In a prosthetic hand for the bench, a small servo lies across the palm and swings the thumb. One of its ears needs a support that can be screwed to it before both go into the palm, because the wrist ring later blocks a straight driver.

Datum: a point level with the underside of the palm's 2 mm floor, below which the palm's thicker parts reach 3.5 mm; x to the fingers, y to the thumb, z up.
- The palm offers a flat seat at z = 1.4 mm and an M2 clearance hole from below at (-23.4, -13.7). The seat is the bottom of a recess 0.6 mm deep, which leaves the support's foot 0.15 mm of play all round and keeps it from turning on its screw.
- The servo's ear, 2.5 mm thick, has its hole at (-22.4, -11.5, 17.9). The hole's axis runs forward, 27 degrees downward and 8.5 degrees toward -y.
- The servo's case ends 2.5 mm from that hole's centre, on the thumb's side.
- At stall the thumb's link pulls with up to 27 N across the support.
- Dry, indoors; ten a year.

The support has to join a level seat to an ear face that leans by 27 degrees. I make it a leaning post, so that the ear screw enters square to its face.

It is printed in PLA, upright on its foot. The section is 10.5 x 5.8 mm. If the whole 27 N acts at the ear, 16.5 mm above the seat, the bending stress is 27 × 16.5 / 59 mm³ = 8 MPa, which is low even across the layers.

The ear's pilot is 1.7 mm wide and 7 mm deep; an 8 mm M2 screw forms 5.5 mm of thread in it. The inner face stands 0.3 mm off the servo's case. A second pilot, 7.5 mm deep, rises from the foot. It starts about 1.8 mm ahead of the foot's centre, because the post leans forward over it and the bore must stay inside. The outer top corner is rounded.

CAD program (CadQuery, mm):

```python
"""Servo post."""

import cadquery as cq


def frame(origin, roll=0, pitch=0, yaw=0):
    return cq.Location(origin, (roll, pitch, yaw))


PILOT = 1.7  # an M2 screw forms its own thread in this
SERVO_L = 22.8
SERVO_NOSE = 6.1
EAR_PITCH = 27.8
SERVO_MID = SERVO_L / 2 - SERVO_NOSE
NEAR_EAR = SERVO_MID + EAR_PITCH / 2
BAY_END = SERVO_L - SERVO_NOSE + 0.3
CRADLE_REAR = -13
WRIST = frame((CRADLE_REAR, 0, 0), pitch=-9)
FLOOR_T = 2
POST_SINK, POST_SCREW = 0.6, (-23.4, -13.7)  # the near post is a piece of its own, as the ring would bar a driver from its ear screw
THUMB = frame((-44.2, 36.3, 20.4), -6, 18, -8)
SWING_AXIS, SWING_SEAT = (-26.8, -6.8), 14.2  # the lying servo's output as (y, z); the face under its ears
POST_L, POST_T, POST_TOP = 10.5, 5.8, -1.9
POST_FOOT = (*POST_SCREW, FLOOR_T - POST_SINK)


def post():
    """The near one of the lying servo's two posts, from its foot in the floor upward."""
    y = SWING_AXIS[0] - BAY_END
    ear_hole = (
        cq.Workplane("YZ", origin=(SWING_SEAT, SWING_AXIS[0] - NEAR_EAR, SWING_AXIS[1]))
        .circle(PILOT / 2)
        .extrude(7)
    )
    body = (
        cq.Workplane("XY", origin=(SWING_SEAT, y - POST_T, -36))
        .box(POST_L, POST_T, POST_TOP + 36, centered=False)
        .edges("<Y and >Z")
        .fillet(1.2)
        .cut(ear_hole)
    )
    below_foot = cq.Workplane("XY", origin=POST_FOOT).rect(100, 100).extrude(-60)
    return cq.Workplane(obj=body.val().moved(WRIST.inverse * THUMB)).cut(below_foot)


foot_hole = cq.Workplane("XY", origin=POST_FOOT).circle(PILOT / 2).extrude(7.5)

result = post().cut(foot_hole)
```
